Background: a castor steadies a survey cart from an outrigger arm. Its distance from the cart is set by hand, so the piece between castor and arm must slide, then clamp.

Requirements, from the arm's front face and underside:
- Arm: 30 mm high, 15 mm deep, with a slot at mid-height in its front face. An M6 clamping lever screws into a nut in that slot.
- Castor: M10 stem, 18 mm long, pointing up. Its seat is 30 mm below the arm's underside and its axis 3 mm in front of the arm's face.
- The castor must stay upright while the lever is tight.
- Loads: 80 N upward at the wheel, which swivels 37 mm off the stem's axis; 150 N fore and aft at the wheel's axle, 114.5 mm below the arm.
- Road spray. 30 a year.

One clamping screw can't stop a part from turning about it, so the post has a step that bears on the arm's underside. The step also takes the castor's upward load, and the lever only has to press the post against the arm. With the wheel swung to one side, that load acts 26 mm outside the step's edge and tips the post with 80 N x 26 mm = 2.1 N m. The lever's screw is 18.6 mm from that edge, so at a friction of 0.2 a pull of 0.6 kN holds the post upright against this; the fore-and-aft load asks for more.

It is milled from 6061 as a 22 x 18 mm block, 61 mm tall. Above the step it is cut back to a 12 mm tongue, which lies on the arm's front face and has a 6.6 mm hole for the lever's stud. The full 18 mm below leaves 4 mm of metal beside the M10 thread. That thread is 21 mm deep, 3 mm more than the stem.

The fore-and-aft load governs. At the lever's hole it gives 150 N x 129.5 mm = 19.4 N m. The upward load, at most 40 mm in front of the arm's face, adds 80 N x 40 mm = 3.2 N m. Under these 22.6 N m the 15.4 x 12 mm left there sees 61 MPa, well under the alloy's yield. They also pry the post off the arm about the arm's top edge, 15 mm above the screw. To keep it seated, the lever must pull 22.6 N m / 15 mm + 0.15 kN = 1.7 kN. On an M6 thread that takes about 2 N m, or 45 N at the end of a 45 mm lever. The two front edges are chamfered 1.5 mm.

CAD program (CadQuery, mm):

```python
"""Castor post. The origin is on the castor's axis at its seat, 30 mm below the arm's underside and 3 mm in front of its face; y points backward and z up.
BEAM_Z (the arm's underside), ARM_Z, CASTOR_H and POST_TOP are heights above the road."""

import cadquery as cq

PITCH = {2.5: 0.45, 3: 0.5, 4: 0.7, 5: 0.8, 6: 1, 8: 1.25, 10: 1.5, 16: 1.5}  # M16 is the fine thread
CORE = {2.5: 2.05, 3: 2.5, 4: 3.3, 5: 4.2, 6: 5, 8: 6.8, 10: 8.5, 16: 14.5}
CLEAR = {2.5: 2.9, 3: 3.4, 4: 4.5, 5: 5.5, 6: 6.6, 8: 9}
BEAM_Z = 177
ARM_H = 30
ARM_Z = BEAM_Z + ARM_H / 2
CASTOR_H = 147
POST_W, POST_D, POST_TONGUE, POST_TOP, POST_EDGE = 22, 18, 12, 208, 1.5
POST_H, POST_STEP = POST_TOP - CASTOR_H, BEAM_Z - CASTOR_H
STEM_L = 18

post_hole = (
    cq.Workplane("XZ", origin=(0, -POST_D / 2, ARM_Z - CASTOR_H))
    .circle(CLEAR[6] / 2)
    .extrude(-POST_TONGUE)
)
post_stem_hole = (
    cq.Workplane("XY")
    .circle(CORE[10] / 2)
    .extrude(STEM_L + 3 + 3 * PITCH[10])
    .union(cq.Workplane("XY").circle(10 / 2).extrude(STEM_L + 3))
)

# the arm rests on this step
step = (
    cq.Workplane("XY", origin=(0, POST_TONGUE - POST_D / 2, POST_STEP))
    .box(POST_W, POST_D - POST_TONGUE, POST_H - POST_STEP, centered=(True, False, False))
)

post = (
    cq.Workplane("XY")
    .box(POST_W, POST_D, POST_H, centered=(True, True, False))
    .faces("<Y")
    .edges("|Z")
    .chamfer(POST_EDGE)
    .cut(step)
    .cut(post_hole)
    .cut(post_stem_hole)
)

result = post
```
